- Holds a hub motor's fixed axle down in the open slot of its carrier.
- Datum: axle centre. The axle is 16 mm round with flats at 7 mm above and below, each 7.7 mm wide.
- The carrier is 20 mm thick, and its top face lies at 6.7 mm. It has M6 threads 18 mm deep at ±16 mm along the carrier.
- A 22 mm collar on the axle begins at the carrier's outboard face. Stay inside that face, and within ±24 mm along the carrier, which rocks by 5° either way in a chassis opening of ±29 mm.
- The wheel pushes the axle upward with 222 N, 46 mm outboard of the carrier's middle. Drive and brake twist it with up to 12 N m, which only the flats resist.
- Indoor use, wet cleaning; 120 a year.

The twist decides the clamp. Across a flat 7.7 mm wide, 12 N m becomes about 1,550 N. The wheel's 222 N acts 46 mm outboard of the screws and tilts the axle over the slot's inboard edge, 10 mm on their other side; to hold it down takes 222 × 56/10, about 1,240 N. For both together, 2.8 kN is enough.

Two M6 screws at a modest 2.5 kN each give 5 kN. As a beam over the 32 mm pitch, a section of 20 × 10 mm sees 5,000 × 32/4 / 333 = 120 MPa, half of S235's yield. So the cap is a plain 10 mm plate, 20 × 46 mm, laser-cut with two 6.6 mm holes, then tumbled and zinc plated.

The carrier's face lies 0.3 mm lower than the axle's flat, and the cap bends only about 0.01 mm. It therefore bears on the axle alone, and all the screws' force reaches the flat. A flat underside is enough; no step has to be machined.

The model, in CadQuery:

```python
"""Axle cap. The origin is in the middle of its underside, 7 mm above the axle's centre; y runs along the carrier."""

import cadquery as cq

CLEAR = {3: 3.4, 4: 4.5, 5: 5.5, 6: 6.6, 8: 9}  # clearance holes, ISO 273
ROCKER_T = 20
CAP_T = 10
CAP_PITCH = 32
CAP_SCREWS = [(0, side * CAP_PITCH / 2) for side in (-1, 1)]

cap = (
    cq.Workplane("XY")
    .box(ROCKER_T, CAP_PITCH + 14, CAP_T, centered=(True, True, False))
    .edges("|Z")
    .fillet(4)
    .faces(">Z")
    .workplane(origin=(0, 0, CAP_T))
    .pushPoints(CAP_SCREWS)
    .hole(CLEAR[6])
)

result = cap
```
